Four of these connectors hold together the folding stand on which a drone is serviced. Each joins the end of a leg, a steel tube 22 mm square, to a round steel bar of 22 mm that crosses it at a right angle, with the bar's middle 12 mm to one side of the leg. The leg ends 15 mm from the bar's axis. The same part serves at the top, where foam covers the bar, and at the foot. The bar carries up to 150 N, which may act 250 mm to one side of the leg when the foot bar stands on uneven ground. Stands are used outdoors and dropped into vans. With 100 stands a year, the need is 400.

Welding the bars on would make long, awkward frames to coat, so a printed PA12 joint takes both tubes, bonded in place.

The bar runs through a sleeve 84 mm long and 30 mm across, with 3.85 mm walls. The leg enters a square socket 67 mm deep, which stops it from turning. Both openings are 22.3 mm, and nearly 4 mm of nylon separates them.

An uneven load tries to rock the bar: 150 N x 250 mm = 38 N m. The socket's section alone has about 2,900 mm³, so it sees 13 MPa, and the steel inside helps. A web 22 mm thick fills the corner on each side of the leg. It slopes from the sleeve's ends up to the socket, so the rocking load reaches the sleeve over its whole length.

The model, in CadQuery:

```python
"""Stand tee."""

import cadquery as cq

PLAY = 0.3  # across a sintered or laser-cut seat
STAND_TUBE = 22
TEE_WALL, TEE_REACH, TEE_SEAT, TEE_WIDTH, TEE_WEB = 4, 82, 15, 84, 22


def make_stand_tee():
    """It joins a bar, which runs along Y, to a leg, which comes down Z."""
    outer = STAND_TUBE + 2 * TEE_WALL
    tee = cq.Workplane("XZ").circle(outer / 2).extrude(TEE_WIDTH / 2, both=True)
    socket = (
        cq.Workplane("XY")
        .rect(outer - 0.6, outer)
        .extrude(TEE_REACH)
        .edges("|Z")
        .fillet(4)
    )
    web = (
        cq.Workplane("YZ")
        .polyline([
            (-TEE_WIDTH / 2 + 2, 10),
            (TEE_WIDTH / 2 - 2, 10),
            (outer / 2 - 2, TEE_REACH - 18),
            (2 - outer / 2, TEE_REACH - 18),
        ])
        .close()
        .extrude(TEE_WEB / 2, both=True)
    )
    bar = cq.Workplane("XZ").circle((STAND_TUBE + PLAY) / 2).extrude(TEE_WIDTH, both=True)
    leg = (
        cq.Workplane("XY", origin=(0, 0, TEE_SEAT))
        .rect(STAND_TUBE + PLAY, STAND_TUBE + PLAY)
        .extrude(TEE_REACH - TEE_SEAT)
        .edges("|Z")
        .fillet(2)
    )
    return tee.union(socket).union(web).cut(bar).cut(leg)


result = make_stand_tee()
```
